A ball plunger holds the blades of an outdoor pole-mounted disconnector open. We need the part that carries this plunger on the disconnector's steel frame.

Measured from the plunger's axis:

- The frame offers one flat face, the inside of a 4 mm steel side plate. It is parallel to the axis and 33.3 mm away.
- The plunger is a threaded body M24, 48 mm long, gripped near the middle of its length by two nuts, 36 mm across flats and 12 mm high.
- It must be possible to shift the plunger along its axis, to set how far the ball reaches into the path of a passing lever.
- The ball is pushed back with up to 237 N along the axis, and about 200 N sideways, parallel to the frame's face.

The frame stands in rain for its whole life. Yearly need: 600.

A flat plate set square to the plunger's axis is enough: the nuts clamp it from both sides, and turning them shifts the plunger.

It is laser-cut from 6 mm S235, welded by its straight edge to the frame's side plate, and galvanised with the frame, so the weld is covered too.

The width of 44 mm gives the nuts a full seat, since they measure 41.6 mm over their corners. The hole is Ø25, which lets the M24 body through with zinc in the bore. Beyond the hole the plate ends 22 mm from the axis, with its corners rounded to 18 mm.

The thrust bends the plate most at the weld: 237 N × 33.3 mm / 264 mm³ = 30 MPa, far below the 235 MPa at which this steel yields. It needs no rib or fold.

CAD program (OpenSCAD, mm):

```openscad
// Detent lug. The plunger's axis is z, and the frame's side plate lies toward +x.

$fn = 96;

END_PLAY = 0.3;
BOX_L = 948;
END_X = BOX_L / 2;
FRAME_T = 4;
SHAFT_HUB_L = 24;
CRANK_T = 6;
PLUNGER_D = 24;
DETENT_LUG_W = 44;
CORNER_R = 18;
eps = 0.01;

STOP_LEVER_X = FRAME_T + END_PLAY - END_X;
SHAFT_HUB_X = STOP_LEVER_X + CRANK_T;  // its left face
DETENT_X = SHAFT_HUB_X + SHAFT_HUB_L + CRANK_T / 2;

half = DETENT_LUG_W / 2;
web = DETENT_X + END_X - FRAME_T;

module outline() {
    hull() {
        for (y = [-1, 1])
            translate([CORNER_R - half, y * (half - CORNER_R)])
                circle(CORNER_R);
        translate([0, -half])
            square([web, DETENT_LUG_W]);
    }
}

difference() {
    linear_extrude(CRANK_T)
        outline();
    translate([0, 0, -eps])
        cylinder(d = PLUNGER_D + 1, h = CRANK_T + 2 * eps);
}
```
